The one-piece plastic deck of a camera pedestal weighs roughly 3 kg and hangs on four supports, one in the middle of each side, clear of the base plate below. Taking distances from the column's axis and heights from the floor, the plate's top is at 150 mm and has two M5 threads, 342 and 360 mm out; its edge is at 383.7 mm. The deck's side wall leans inward by 4°, and its inner face is 370.1 mm out at the fixing hole, 286 mm high. On the left and right sides, the threads and the deck's wall lie 5 mm further in. The deck is fitted after the supports, and no hand reaches behind its wall then. That makes 320 supports a year, for dry indoor use.

Each support carries under 10 N of the deck's weight, so what matters is holding the wall in place at the right angle. An L folded from 2.28 mm galvanised sheet, 30 mm wide, does this with one bend and no coating.

The upright leans inward by 4°, so its outer face lies flat on the deck's wall and the screw doesn't pull the plastic out of shape. It ends 8 mm above the screw.

The foot points toward the column, because only 4 to 9 mm of plate is left outside the upright. Two 5.5 mm holes, 18 mm apart, take M5 screws and keep the bracket from turning.

With no access from behind, the thread must already be there when the deck comes down. A 6.4 mm hole in the upright takes a pressed-in M5 clinch nut, and the deck's screw goes in from outside.

The model, in build123d:

```python
"""Cover bracket."""

import math
from build123d import *

SKIRT_T = 2.28
COVER_HALF = 382.5
COVER_DRAFT = 4
COVER_T = 2.9
COVER_SCREW_Z = 286
CHASSIS_Z1 = 150
COVER_BRACKET_W, COVER_BRACKET_FOOT, COVER_BRACKET_SCREWS = 30, 332, (342, 360)
CLINCH_HOLE = 6.4
Y = Vector(0, 1, 0)
Z = Vector(0, 0, 1)


def facing(point, way, across=None):
    """A place at point whose z looks along way."""
    return Plane(Vector(point), x_dir=across, z_dir=Vector(way)).location


def outline(points, plane=Plane.XY):
    """A face through corners (u, v); a third number rounds that corner."""
    face = Face(Wire.make_polygon([p[:2] for p in points]))
    for u, v, r in (p for p in points if len(p) > 2):
        face = face.fillet_2d(r, [face.vertices().sort_by_distance((u, v, 0))[0]])
    return plane * face


def half_section(points):
    """The half section of a turned piece through corners (r, z); a third number chamfers that corner."""
    corners = []
    for before, p, after in zip([points[-1], *points], points, [*points[1:], points[0]]):
        here = Vector(p[:2])
        corners += [here + (Vector(q[:2]) - here).normalized() * p[2] for q in (before, after)] if len(p) > 2 else [here]
    return Face(Wire.make_polygon([(c.X, 0, c.Y) for c in corners]))


def strip_section(points, t, r, plane):
    """The section of sheet t thick that lies left of the line through points, bent with the inside radius r."""
    p = [Vector(q) for q in points]
    ways = [(b - a).normalized() for a, b in zip(p, p[1:])]
    left = [Z.cross(w) for w in ways]
    near, far = [tuple(p[0])[:2]], [tuple(p[0] + left[0] * t)[:2]]
    for k in range(1, len(p) - 1):
        turns_left = ways[k - 1].cross(ways[k]).Z > 0
        other = p[k] + (left[k - 1] + left[k]) * (t / (1 + left[k - 1].dot(left[k])))
        near.append((p[k].X, p[k].Y, r + t if turns_left else r))
        far.append((other.X, other.Y, r if turns_left else r + t))
    return outline([*near, tuple(p[-1])[:2], tuple(p[-1] + left[-1] * t)[:2], *far[::-1]], plane)


def drilled(at, along, d, depth, **more):
    """A hole that starts at a point; more: countersink, ream, flat."""
    return dict(at=Vector(at), along=Vector(along).normalized(), d=d, depth=depth, **more)


def drill(holes):
    """Cuts the holes from the part that is being built."""
    tools = []
    for h in holes:
        r, mouth = h.get("ream", h["d"]) / 2, h.get("tap", h.get("ream", h["d"])) / 2
        side = [(mouth, -2), (mouth, h["tap_depth"]), (r, h["tap_depth"])] if "tap" in h else [(r, -2)]
        if "countersink" in h:
            side = [(h["countersink"] / 2, -2), (h["countersink"] / 2, 0), (r, h["countersink"] / 2 - r)]
        section = half_section([(0, -2), *side, (r, h["depth"]), (0, h["depth"] + (0 if h.get("flat") else 0.6 * r))])
        tools.append(Solid.revolve(section, 360, Axis.Z).moved(facing(h["at"], h["along"])))
    add(tools, mode=Mode.SUBTRACT)


def draft(height):
    return height * math.tan(math.radians(COVER_DRAFT))


WALL_OUT = Y.rotate(Axis.X, COVER_DRAFT)  # square to the cover's rear wall
COVER_SCREW = Vector(0, COVER_HALF - draft(COVER_SCREW_Z - CHASSIS_Z1), COVER_SCREW_Z)
COVER_SEAT = COVER_SCREW - WALL_OUT * COVER_T

with BuildPart() as bracket:
    line = [(COVER_BRACKET_FOOT, CHASSIS_Z1), (COVER_SEAT.Y + draft(COVER_SEAT.Z - CHASSIS_Z1), CHASSIS_Z1), (COVER_SEAT.Y - draft(8), COVER_SEAT.Z + 8)]
    extrude(strip_section(line, SKIRT_T, 2.5, Plane.YZ), amount=COVER_BRACKET_W / 2, both=True)
    drill([drilled((0, y, CHASSIS_Z1), Z, 5.5, 4) for y in COVER_BRACKET_SCREWS] + [drilled(COVER_SEAT, -WALL_OUT, CLINCH_HOLE, 4)])

result = bracket.part
```
